This part sits on the motor of a small drawing toy and shakes it by spinning off balance.

- Datum: the motor's top face. The steel shaft is 2.0 mm across and stands out 9 mm. A boss 6.1 mm across takes up the first 1.6 mm and must not be touched.
- The unbalance has to be about 3.4 g mm, which gives 1.3 N at 6,000 rpm.
- A steel dowel pin, 2 mm across and 16 mm long, is available as a weight. It must never fly out.
- Children push both shaft and pin in by hand, and may touch the part while it spins, so no metal may stick out.
- 100,000 a year.

The shape is an L: a hub on the shaft and an arm across it, with the pin inside the arm. PP is light, and it gives both under the press fits and against a finger.

The pin goes in from behind the elbow and stops on a floor 13.3 mm out. Spinning therefore presses it deeper into the arm. Its centre lies 5.3 mm from the shaft: 0.395 g × 5.3 = 2.1 g mm, and the 14 mm plastic arm adds 1.3. In a 6 mm ball at the elbow, a pin of exactly 16 mm would end just inside, by less than 0.1 mm. ISO 2338 allows it to be 16.5 mm long, though, and such a pin would stick out 0.4 mm at the back, where a finger can touch it. A 7 mm ball would cover it by only 0.1 mm, which the spread of a PP moulding can use up. The ball is therefore 7.5 mm across, and its hole covers the longest pin by 0.36 mm. A pin of exactly 16 mm lies 0.9 mm deep in it, so the child pushes it home with the end of the motor's shaft, which is as thick as the pin. A 1 mm vent lets the air out ahead of it.

The hub is 5.2 mm across and hangs 8 mm below the arm's centre. The shaft goes in until it meets the pin, which leaves the hub 2 mm above the motor, clear of the boss. Both bores guide first and grip on 2 mm at 1.92 mm.

The mould parts along the arm, and a slide forms the pin's hole.

CAD program (CadQuery, mm):

```python
"""Rotor crank. The elbow lies at the origin, the arm along +x. The motor's shaft is pushed in until it meets the pin."""

import math
import cadquery as cq

SHAFT = 2
PRESS_BORE, GUIDE_BORE = 1.92, 2.05  # a hub slides on over its guide and is tight only on a short land at its end
GRIP = 2
LEAD_IN = 0.3
DRAFT = 1
SLOPE = math.tan(math.radians(DRAFT))
PIN_SLOPE = 0.01  # of the core that forms the pin's hole
ROTOR_D = 5.2
ROTOR_H = 8
ROTOR_ARM = 14
ROTOR_BALL = 7.5  # hides the longest pin that ISO 2338 allows, 16.5 mm
WEIGHT_END = 13.3
WEIGHT_VENT = 1


def turned(*points):
    """A round feature about the z axis, from its (radius, z) outline."""
    return cq.Workplane("XZ").polyline(points).close().revolve(360, (0, 0, 0), (0, 1, 0))


def boss(d, root, tip):
    """A drafted hub, d across at z = root."""
    return turned((0, root), (d / 2, root), (d / 2 - abs(tip - root) * SLOPE, tip), (0, tip))


def press_bore(mouth, end, grip=GRIP):
    """A bore for a pushed-in shaft: lead-in, guide, and the land that grips."""
    inward = math.copysign(1, end - mouth)
    land, guide, tight = end - inward * grip, GUIDE_BORE / 2, PRESS_BORE / 2
    return turned((0, mouth), (guide + 0.2, mouth), (guide, mouth + inward * LEAD_IN), (guide, land - inward * LEAD_IN), (tight, land), (tight, end), (0, end))


def weight_hole():
    """The drafted hole that runs in at the back of the rotor's elbow and along its arm, to a land that grips, a floor and a vent."""
    land, back = WEIGHT_END - GRIP, -2 * ROTOR_ARM
    hole = turned(
        (0, back), (GUIDE_BORE / 2 + (land - back) * PIN_SLOPE, back), (GUIDE_BORE / 2, land - LEAD_IN), (PRESS_BORE / 2, land),
        (PRESS_BORE / 2, WEIGHT_END), (WEIGHT_VENT / 2, WEIGHT_END), (WEIGHT_VENT / 2, ROTOR_ARM), (0, ROTOR_ARM),
    )
    return hole.rotate((0, 0, 0), (0, 1, 0), 90)


arm = cq.Workplane("YZ").circle(ROTOR_D / 2 - 0.2).extrude(ROTOR_ARM)

rotor = (
    cq.Workplane("XY")
    .sphere(ROTOR_BALL / 2)
    .rotate((0, 0, 0), (0, 0, 1), 90)
    .union(boss(ROTOR_D, 0, -ROTOR_H))
    .union(arm)
    .cut(press_bore(-ROTOR_H, 0, GRIP + SHAFT / 2))
    .cut(weight_hole())
)

result = rotor
```
